- A robot's hand swings between a reducer on one side and this fixed pivot on the other.
- Datum: the side face of the wrist's fixed aluminium head, 132 mm across, with a 68 mm bore on the swing axis and four M6 threads, 15 mm deep, on a 90 mm circle round it. Distances count outward.
- Hand's bearing: 50 × 72 × 12 mm, from 29 to 41 mm.
- Hand's lip seal: for a 55 mm shaft, from 18 to 26 mm. It is pushed on over the bearing's seat.
- The swinging housing begins at 15 mm.
- A 15 mm drive shaft passes through the middle. Its bearing, 15 × 32 × 9 mm, lies inside the head, flush with the datum.
- Radial load: about 12 kN at peak.
- Hosed with coolant outside, grease inside.
- Quantity: 40 a year.

Three things must share one axis: the head's bore, the seal and the hand's bearing. I turn the part from C45 and grind spigot, seal track and bearing journal in one holding.

The spigot fills the 68 mm bore and carries the side load. It also houses the drive shaft's small bearing. Outside, a flange 108 mm across and 10 mm thick stops 5 mm short of the swinging housing. Its four M6 heads are sunk, so nothing catches. Liquid gasket between flange and head keeps the coolant out and the grease in.

The seal track is 55 mm across and induction-hardened, because a lip with grit under it cuts soft steel. The journal beyond it is 50 mm, so the seal passes over it freely, and a short ramp leads the lip onto the track. But the ramp starts at 54 mm across, where the usual lead-in for a 55 mm shaft starts at about 51 mm, so the shoulder's bare edge could nick the lip. The bearing needs that shoulder, so the seal goes on over a greased, tapered steel sleeve on the journal, 51 mm across at its tip and 54.2 mm at the shoulder, which covers the edge. The sleeve is 20 mm long, so 8 mm stand out past the journal to pull it off by before the bearing goes on. It is a fitting tool, and one serves every wrist.

A 27 mm bore clears the drive shaft. At the flange, 12 kN acts 25 mm out, which is 300 Nm. On a section 56 mm outside and 27 mm inside that makes about 18 MPa.

The part in build123d (millimetres):

```python
"""Trunnion. z runs outward along the swing axis; the datum, the head's side face, lies at z = 44."""

import math
from collections import namedtuple
from build123d import *

CUT = Mode.SUBTRACT
MIDDLE = ((0, 0),)
Holes = namedtuple("Holes", "face spots d depth kind sink", defaults=("plain", None))
Bearing = namedtuple("Bearing", "bore outside wide")


def level(z=0, x=0, y=0, way=1):
    """A face that looks along z."""
    return Plane((x, y, z), (1, 0, 0), (0, 0, way))


def polar(radius, angle):
    return radius * math.cos(math.radians(angle)), radius * math.sin(math.radians(angle))


def ring(across, count, first=0):
    return [polar(across / 2, first + 360 * k / count) for k in range(count)]


def bearing_seat(number):
    """Across and deep; retaining compound keeps the outer rings from creeping."""
    return BEARINGS[number].outside + BOND, BEARINGS[number].wide


PITCH = {4: 0.7, 5: 0.8, 6: 1, 8: 1.25, 10: 1.5, 12: 1.75, 16: 2, 20: 2.5}  # ISO 261
TAP_DRILL = {4: 3.3, 5: 4.2, 6: 5, 8: 6.8, 10: 8.5, 12: 10.2, 16: 14, 20: 17.5}
CLEAR = {4: 4.5, 5: 5.5, 6: 6.6, 8: 9, 10: 11, 12: 13.5, 16: 17.5, 20: 22}  # ISO 273
BEARINGS = {"6002": Bearing(15, 32, 9), "6204": Bearing(20, 47, 14), "6805": Bearing(25, 37, 7), "6809": Bearing(45, 58, 7), "6819": Bearing(95, 120, 13),
            "6900": Bearing(10, 22, 6), "6906": Bearing(30, 47, 9), "6907": Bearing(35, 55, 10), "6909": Bearing(45, 68, 12), "6910": Bearing(50, 72, 12)}
PRESS = 0.012
SLIP = 0.05
BOND = 0.024
LEAD_IN = 0.5
HEAD_SIDE = 44
HEAD_BORE = 68
INNER_BEARING = 35
PLUG_START = INNER_BEARING
TRUNNION_RIM, TRUNNION_LIP, TRUNNION_SEAT, TRUNNION_SCREWS = 108, 54, 73, ring(90, 4, 45)
TRUNNION_TRACK = 55
TRUNNION_RAMP = 1.5  # the seal goes on over a tapered fitting sleeve, which covers the shoulder's edge
TRUNNION_HOLES = [Holes(level(TRUNNION_LIP), TRUNNION_SCREWS, CLEAR[6], TRUNNION_LIP - HEAD_SIDE, sink=(11, 6.5))]
SWING_IN = 59


def outline(corners):
    """A closed outline through corners (x, y) or (x, y, radius)."""
    points = [corner[:2] for corner in corners]
    turn = sum(a[0] * b[1] - a[1] * b[0] for a, b in zip(points, points[1:] + points[:1]))
    with BuildSketch() as sketch:
        Polygon(*(points if turn > 0 else points[::-1]), align=None)
        for x, y, radius in (corner for corner in corners if len(corner) == 3):
            fillet(sketch.vertices().sort_by_distance((x, y, 0))[0], radius)
    return sketch.sketch


def turned(face, corners, mode=Mode.ADD):
    """Revolves an outline of (radius, height) about the face's normal."""
    revolve(Plane(face.origin, face.x_dir, -face.y_dir) * outline(corners), Axis(face.origin, face.z_dir), mode=mode)


def disc(face, across, start, end, mode=Mode.ADD, at=MIDDLE):
    with BuildSketch(face.offset(start)) as sketch, Locations(*at):
        Circle(across / 2)
    extrude(sketch.sketch, end - start, dir=face.z_dir, mode=mode)


def core_depth(holes):
    """How deep the drill goes under a blind thread or a reamed seat."""
    return holes.depth + (2.5 * PITCH[holes.d] if holes.kind == "tapped" else 1)


def ream_drill(across):
    return round(across) - (0.2 if across < 13 else 0.5)


def drill(*patterns):
    for holes in patterns:
        disc(holes.face, holes.d, -holes.depth, 0, CUT, holes.spots)
        if holes.kind == "tapped":
            disc(holes.face, TAP_DRILL[holes.d], -core_depth(holes), 0, CUT, holes.spots)
        for spot in holes.spots if holes.kind == "reamed" else ():
            r, tip, floor = holes.d / 2, ream_drill(holes.d) / 2, -core_depth(holes)
            turned(Plane(holes.face.location * Pos(*spot)), [(0, 0), (r, 0), (r, floor), (tip, floor), (0, floor - 0.6 * tip)], CUT)
        if holes.sink:
            disc(holes.face, holes.sink[0], -holes.sink[1], 0, CUT, holes.spots)


def broken(corners, *which):
    """The outline with a lead-in chamfer at the corners of these numbers."""
    out = []
    for k, corner in enumerate(corners):
        if k not in which:
            out.append(corner)
            continue
        for other in (corners[k - 1], corners[(k + 1) % len(corners)]):
            share = LEAD_IN / math.dist(corner, other[:2])
            out.append((corner[0] + (other[0] - corner[0]) * share, corner[1] + (other[1] - corner[1]) * share))
    return out


BEARING_END = INNER_BEARING + BEARINGS["6002"].wide
PLUG_SEAT = bearing_seat("6002")[0] / 2
TRUNNION_JOURNAL, TRUNNION_END = BEARINGS["6910"].bore + PRESS, TRUNNION_SEAT + BEARINGS["6910"].wide
TRUNNION_PROFILE = broken([(PLUG_SEAT, PLUG_START), ((HEAD_BORE - SLIP) / 2, PLUG_START), ((HEAD_BORE - SLIP) / 2, HEAD_SIDE), (TRUNNION_RIM / 2, HEAD_SIDE),
                           (TRUNNION_RIM / 2, TRUNNION_LIP), (TRUNNION_TRACK / 2 + LEAD_IN, TRUNNION_LIP), (TRUNNION_TRACK / 2 + LEAD_IN, SWING_IN), (TRUNNION_TRACK / 2, SWING_IN),
                           (TRUNNION_TRACK / 2, TRUNNION_SEAT - TRUNNION_RAMP), (TRUNNION_TRACK / 2 - LEAD_IN, TRUNNION_SEAT), (TRUNNION_JOURNAL / 2, TRUNNION_SEAT),
                           (TRUNNION_JOURNAL / 2, TRUNNION_END), (13.5, TRUNNION_END), (13.5, BEARING_END), (PLUG_SEAT, BEARING_END)], 0, 1, 3, 4, 11)

with BuildPart() as trunnion:
    turned(level(), TRUNNION_PROFILE)
    drill(*TRUNNION_HOLES)

result = trunnion.part
```
